This is the crossbar that an operator pushes to turn a switchgear handle. It sits in a 14.1 mm hole through a 28 mm round head and is held there by a set screw on its side. Taking the head's axis as datum, the centre of a bought 35 mm ball knob must stand at 304 mm. The knob has an M10 thread 21 mm deep, and its flat mouth faces the head, 15 mm from the ball's centre. The hand pushes the ball sideways with up to 250 N. Nothing may stick out of the head's far side. Bare hands and damp air reach the bar. One handle goes with each cabinet: 300 a year.

Bending is greatest where the bar leaves the head, 14 mm from the axis: 250 × 290 = 72.5 Nm. A 14 mm round has a modulus of 269 mm³, so the stress is 269 MPa. That is too near the yield of plain structural steel for a lever that people lean on, so the bar is quenched and tempered 42CrMo4.

It runs from 12 mm on the far side of the axis, 2 mm inside the head's surface on the bar's centre line, to a shoulder at 289 mm, where the knob's mouth seats. Beyond the shoulder come a relief 8 mm in diameter and 3 mm long, for the thread's run-out, and a 10 mm end, 15 mm long, for the M10 thread.

The whole bar is turned, 319 mm long, and chromium plated against sweat and damp.

The far end stops at 12 mm because the head is round: 6.5 mm to either side of the centre line, at the rim of the bar's end face, its surface is only √(14² − 6.5²) = 12.4 mm from the axis. A bar that ended at 13 mm would stand 0.6 mm proud there; this one stays 0.4 mm inside.

The model, in CadQuery:

```python
"""Handle bar."""

import cadquery as cq

HANDLE_REACH = 304


bar = (
    cq.Workplane("XY", origin=(0, 0, -12))  # the far end's rim stays inside the round head
    .circle(14 / 2)
    .extrude(HANDLE_REACH - 3)
    .faces(">Z")
    .workplane()
    .circle(8 / 2)
    .extrude(3)
    .faces(">Z")
    .workplane()
    .circle(10 / 2)
    .extrude(15)
    .faces("<Z or >Z")
    .edges()
    .chamfer(0.5)
)

result = bar
```
